- Anchors the foot of a gear pin in a glass-filled plastic plate of a small servo.
- Datum: underside of the plate, which is 1.2 mm thick. The hole is 3 mm, with a recess 4 mm wide from z = 1.05 up.
- The pin is hardened steel, 1.5 mm in diameter; its foot is at z = 0 and it must not turn or lift.
- At stall the pin pushes sideways on its foot with about 70 N.
- A steel pinion, 3.1 mm across at its foot, turns on top at up to 3,900 rpm, with its lower face at z = 1.3.
- Greased. 20,000 a year.

Pressed straight into the plastic, the pin would load it with 70 / (1.5 x 1.2) = 39 MPa and could creep loose. A bush of 3 mm, which bears on the hole over the 0.85 mm between its chamfer and its flange, lowers that to 70 / (3 x 0.85) = 27 MPa and gives the steel pinion a metal face to run on.

Brass C360 turns cleanly from rod and runs well against steel. The outside is knurled to 3.04 mm, so it bites into the hole, and the lower edge is chamfered to start it. The bore is reamed to 1.49 mm, a 0.01 mm press on the pin.

The flange is 3.8 mm wide and 0.25 thick. It seats in the recess, which fixes the height, and stands 0.1 mm above the plate, so the pinion never rubs on plastic.

CAD program (build123d, mm):

```python
"""Deck bush."""

from build123d import *

MIDDLE_TOP = 14.8
PINION_A_Z = (16.1, 18.85)
KNURL_BITE = 0.04
PIN_D = 1.5
DECK_BUSH_BORE = PIN_D - 0.01
BUSH_D = 3
BUSH_MOUTH = 0.2
DECK_BUSH_FLANGE_D, DECK_BUSH_FLANGE_H = 3.8, 0.25


def turned(profile):
    """The section of a round piece, from (diameter, height) corners."""
    with BuildSketch(Plane.XZ) as section:
        Polygon(*[(d / 2, z) for d, z in profile], align=None)
    return section.sketch


def deck_bush_profile():
    bore, outside, top = DECK_BUSH_BORE, BUSH_D + KNURL_BITE, PINION_A_Z[0] - MIDDLE_TOP
    under = top - DECK_BUSH_FLANGE_H
    return [(bore, 0), (outside - 2 * BUSH_MOUTH, 0), (outside, BUSH_MOUTH), (outside, under), (DECK_BUSH_FLANGE_D, under), (DECK_BUSH_FLANGE_D, top), (bore, top)]


with BuildPart() as bush:
    revolve(turned(deck_bush_profile()))

result = bush.part
```
